Pupils open this lid at every charge, with bare fingers, so it must come off and go on hundreds of times. It closes a robot's battery box; take the middle of the box's rim as origin, z up, rear toward +y.

The box is 94 × 43 mm outside, with 3.5 mm corners and 1.6 mm ABS walls that lean in 1 degree downward. Inside are two ledges to catch on, 7 mm wide, their undersides rising inward at 45 degrees to an edge at z -11.3. One is at x -14, y 44.4; the other is its half turn about z. The floor below them is open. The rear rim has a thumbnail notch, 14 mm wide, in the middle.

Two 18.4 mm cells lie lengthwise at x ±9.5 with their tops at z -0.3. Contact clips reach z -3.2 near y -35 and 40, and a switch in the front wall starts at z -6. The supply lead leaves through a notch in the front rim at x -15, with a cable tie 4.8 mm wide just inside.

A deck hangs 29.5 mm above the rim, and the lid leaves to the rear between pillars 51 mm apart. We make 3,000 a year.

ABS bends enough for a snap hook and matches the box, so the lid is one moulding: a plate 1.8 mm thick, cut to the box's outline, with hooks and lips below.

Each hook is 7 mm wide and 1.7 mm thick at its root. Its barb must spring back 0.7 mm to pass the ledge, 12.1 mm below the plate. The strain is 1.5 × 1.7 × 0.7 / 12.1² = 1.2%, moderate for ABS; its life over hundreds of openings is to be tested. The sum holds for a rounded root; sharp corners at the plate can double the strain there. So these corners are rounded to 0.8 mm, about half the hook's thickness, on the inner face and both sides of each hook. The hook's own inner edges are rounded to 0.4 mm, so that the root's radius runs on round them. The hooks stand at opposite corners, where the ledges are.

Lips 5.5 mm deep hang inside all four walls with 0.1 mm of play. Their chamfered ends enter before the barbs touch, so the lid is already in line when it snaps. They also take sideways knocks off the hooks.

The plate's edge is open above each barb. The mould reaches down through these windows to form the barbs, and needs no slide.

The part in build123d (millimetres):

```python
"""Battery lid. z = 0 on the box's rim. It comes off without a tool and leaves between the rear pillars."""

import math
from build123d import *

DRAFT, SHUT_DRAFT = 1, 3.5                    # degrees on moulded walls, and where a mould's halves shut on each other
BOX_L = 94
BOX_W = 43
BOX_H = 20.5
BOX_WALL = 1.6
BOX_R = 3.5
LID_T = 1.8
HOOK_X, HOOK_W, HOOK_T, BARB, HOOK_PLAY = -14, 7, 1.6, 0.7, 0.2   # the lid's rear hook; the front one is turned half round
HOOK_ROOT_R, HOOK_EDGE_R = 0.8, 0.4           # in a hook's corners with the plate, and on its inner edges
LEDGE_Y = 44.4
LEDGE_Z = 9.2                                 # from the box's underside, which lies BOX_H below its rim
LIP_T, LIP_H, LIP_LEAD, LIP_PLAY = 1.2, 5.5, 1.5, 0.1             # the lid's lips enter before its hooks touch
SIDE_LIP_Y, SIDE_LIP_L, END_LIP_X, END_LIP_L = 20, 24, 9.5, 4.5
LEAN, SHUT_LEAN = math.tan(math.radians(DRAFT)), math.tan(math.radians(SHUT_DRAFT))


def box_outline(inset):
    with BuildSketch() as outline:
        RectangleRounded(BOX_W - 2 * inset, BOX_L - 2 * inset, BOX_R - inset)
    return outline.sketch


def at_hooks(section, widths):
    """A (y, z) section carried across both of the lid's hooks; widths: at its lowest and its highest point."""
    low, high = min(z for _, z in section), max(z for _, z in section)
    with BuildPart(mode=Mode.PRIVATE) as rear:
        with BuildSketch(Plane.YZ.offset(HOOK_X)):
            Polygon(*section, align=None)
        extrude(amount=HOOK_W, both=True)
        with BuildSketch(Plane.XZ), Locations((HOOK_X, 0)):
            Polygon((-widths[0] / 2, low), (widths[0] / 2, low), (widths[1] / 2, high), (-widths[1] / 2, high), align=None)
        extrude(amount=BOX_L, both=True, mode=Mode.INTERSECT)
    with BuildPart() as both:
        with PolarLocations(0, 2):
            add(rear.part)
    return both.part


HOOK_Y, BARB_Y = LEDGE_Y - HOOK_PLAY, LEDGE_Y + BARB
BARB_Z = LEDGE_Z - BARB - 0.1 - BOX_H  # the barb's tip, from the lid's underside
HOOK_LEAN = (LID_T - BARB_Z) * SHUT_LEAN  # a hook's root lies so far inside its barb's root


def hook_windows(reach):
    """The lid's edge is open over each barb, so that the mould needs no slide."""
    return at_hooks([(HOOK_Y - HOOK_LEAN, LID_T), (HOOK_Y, BARB_Z + BARB_Y - HOOK_Y), (BARB_Y, BARB_Z), (reach, BARB_Z), (reach, LID_T)], (HOOK_W + 0.2, HOOK_W + 0.2 + 2 * HOOK_LEAN))


def lid_lip(half, length):
    """A chamfered lip that hangs inside a wall of the box whose outside is at x = half."""
    x = half - BOX_WALL - LIP_PLAY
    with BuildPart() as lip:
        with BuildSketch(Plane.XZ):
            Polygon((x - LIP_T, 0), (x - LIP_T + 0.1, -LIP_H), (x - 0.6, -LIP_H), (x - (LIP_H - LIP_LEAD) * LEAN, LIP_LEAD - LIP_H), (x, 0), align=None)
        extrude(amount=length, both=True)
        with BuildSketch(Plane.YZ):
            Trapezoid(length, LIP_H, 87, rotation=180, align=(Align.CENTER, Align.MIN))
        extrude(amount=half, mode=Mode.INTERSECT)
    return lip.part


side_lip, end_lip = lid_lip(BOX_W / 2, SIDE_LIP_L), lid_lip(BOX_L / 2, END_LIP_L)
with BuildPart() as lid:
    extrude(box_outline(0), amount=LID_T, taper=DRAFT)
    fillet(lid.edges().group_by(Axis.Z)[-1], 1.2)
    with PolarLocations(0, 2):
        with Locations((0, -SIDE_LIP_Y), (0, SIDE_LIP_Y)):
            add(side_lip)
        with Locations(Location((END_LIP_X, 0, 0), 90)):
            add(end_lip)
    with BuildPart() as hooks:
        add(at_hooks([(HOOK_Y - HOOK_T - HOOK_LEAN, 0), (HOOK_Y - HOOK_T, BARB_Z - 2.2), (HOOK_Y - 0.2, BARB_Z - 2.2), (BARB_Y - 0.03, BARB_Z - 0.5), (BARB_Y, BARB_Z), (BARB_Y, 0)], (HOOK_W - 0.5, HOOK_W)))
        fillet(hooks.edges().sort_by(SortBy.LENGTH)[-4:], HOOK_EDGE_R)  # the inner edges are the longest
    add(hook_windows(BOX_L / 2), mode=Mode.SUBTRACT)
    # The hooks' roots, on the inner face and both sides; the outer face runs straight on into the window
    fillet(lid.edges().filter_by(lambda e: abs(e.center().Z) < 0.01 and 0 < HOOK_Y - HOOK_LEAN - abs(e.center().Y) < HOOK_T + 0.1), HOOK_ROOT_R)

result = lid.part
```
